Two of these run side by side, half an orbit apart, in 39.2 mm of width inside forty 9 mm pins on a 240 mm circle; each must creep back by one lobe an orbit and pass on 1,550 N m, or 3,875 at peak. Taking the disc's own centre as datum, three roller sets of 39 x 54 x 19.2 on cranks at 71 mm radius swing it round a 2 mm orbit, their rollers running on the disc itself. Midway between them stand three fixed pillars, each bounded by 13 mm corner radii about points at 58 mm radius on its centre line and at 84.5 mm, 17 degrees to either side; everything runs in oil, and 6,000 are needed a year.

One lobe fewer than the pins gives the creep: 39 lobes on a shortened epicycloid, offset by the pin. The busiest pin presses with about 4 × 3,875 / (39 × 0.080) = 5.0 kN at peak, and rollers run in the bores, so the steel is 16MnCr5, carburised. Press quenching keeps the disc flat. The bores are then ground. Lapping the lobes is cheaper than form grinding but will not do: hardening shifts them by some hundredths of a millimetre, against 0.003 mm of play at the flanks, and lapping takes off only microns and follows the shape it finds. So they are form ground, located from the finished bores, with about 0.2 mm left all round the outline for it before hardening.

At 19.5 mm thick, two discs leave 0.1 mm on each side. The pillar windows are 3 mm larger all round, for the 2 mm orbit and 1 mm of play. Webs of 12 mm or more remain between the openings and to the lobe roots.

The lobes stand a quarter pitch, 2.3 degrees, off the crank bores. Turned over, the same disc fits half an orbit later, so one design does for both. The profile leaves 0.003 mm at the working flanks and 0.021 at tips and roots, where contact does no work.

The model, in CadQuery:

```python
"""Cycloid disc."""

import math
import cadquery as cq

EDGE = 0.5  # lead-in of bores, seats and spigots
PINS, PIN_D, PIN_CIRCLE = 40, 9, 240  # pins are graded from 8.98 to 9.002 in steps of 2 microns, one grade to a case and its discs
ECCENTRICITY = 2
DISC_LOBES = PINS - 1
DISC_W, DISC_HOLE = 19.5, 60
LOBE_PHASE = 90 / DISC_LOBES  # a quarter pitch off the crank bores: turned over, the same disc runs half an orbit later
TRIM_CIRCLE, TRIM_PIN = 0.07, 0.049  # profile correction: 0.021 of play at tips and roots, 0.003 on the working flanks
WINDOW_PLAY = 1  # round the pillars, beyond the orbit
CRANK_R, CRANK_ANGLES = 71, (0, 120, 240)
PILLAR_ANGLES = [angle + 60 for angle in CRANK_ANGLES]
PILLAR_NOSE, PILLAR_BACK, PILLAR_SPREAD, PILLAR_CORNER = 58, 84.5, 17, 13  # centres and radius of its corners
ROLLER_D = 7.5
ECCENTRIC_D = 39
DISC_BORE = ECCENTRIC_D + 2 * ROLLER_D


def polar(r, angle):
    return r * math.cos(math.radians(angle)), r * math.sin(math.radians(angle))


def pillar_outline(grow=0):
    """A pillar's pear-shaped section, on the +X axis."""
    return (
        cq.Workplane("XY")
        .moveTo(*polar(PILLAR_BACK, PILLAR_SPREAD))
        .lineTo(PILLAR_NOSE, 0)
        .lineTo(*polar(PILLAR_BACK, -PILLAR_SPREAD))
        .threePointArc((PILLAR_BACK, 0), polar(PILLAR_BACK, PILLAR_SPREAD))
        .close()
        .offset2D(PILLAR_CORNER + grow)
    )


def lobe_point(share):
    """A point of the disc's outline, so many pitches on from the root that lies on +X: an epicycloid, offset by the pin."""
    turn, circle = 2 * math.pi * share / DISC_LOBES, PIN_CIRCLE / 2 - TRIM_CIRCLE
    slow = cq.Vector(math.cos(turn), math.sin(turn))
    fast = cq.Vector(math.cos(PINS * turn), math.sin(PINS * turn))
    normal = (slow * circle - fast * (ECCENTRICITY * PINS)).normalized()
    return slow * circle - fast * ECCENTRICITY - normal * (PIN_D / 2 - TRIM_PIN)


# The finished outline: the hardened lobes are form ground to it, true to the crank bores
lobe = cq.Edge.makeSpline(
    [lobe_point(k / 32 - 0.5) for k in range(33)],
    tangents=[cq.Vector(*polar(1, 90 + side * 180 / DISC_LOBES)) for side in (-1, 1)],
)
outline = cq.Wire.assembleEdges(
    [
        lobe.rotate(cq.Vector(0, 0, 0), cq.Vector(0, 0, 1), LOBE_PHASE + k * 360 / DISC_LOBES)
        for k in range(DISC_LOBES)
    ]
)
lobes = cq.Workplane(obj=cq.Solid.extrudeLinear(outline, [], cq.Vector(0, 0, DISC_W)))

disc = (
    cq.Workplane("XY")
    .circle(PIN_CIRCLE / 2)
    .circle(DISC_HOLE / 2)
    .pushPoints([polar(CRANK_R, angle) for angle in CRANK_ANGLES])
    .circle(DISC_BORE / 2)
    .extrude(DISC_W)
    .edges("%CIRCLE")
    .filter(lambda e: abs(e.radius() - DISC_BORE / 2) < 0.01)
    .chamfer(EDGE)
)
window = pillar_outline(ECCENTRICITY + WINDOW_PLAY).extrude(DISC_W)
for angle in PILLAR_ANGLES:
    disc = disc.cut(window.rotate((0, 0, 0), (0, 0, 1), angle))

result = disc.intersect(lobes, clean=False)
```
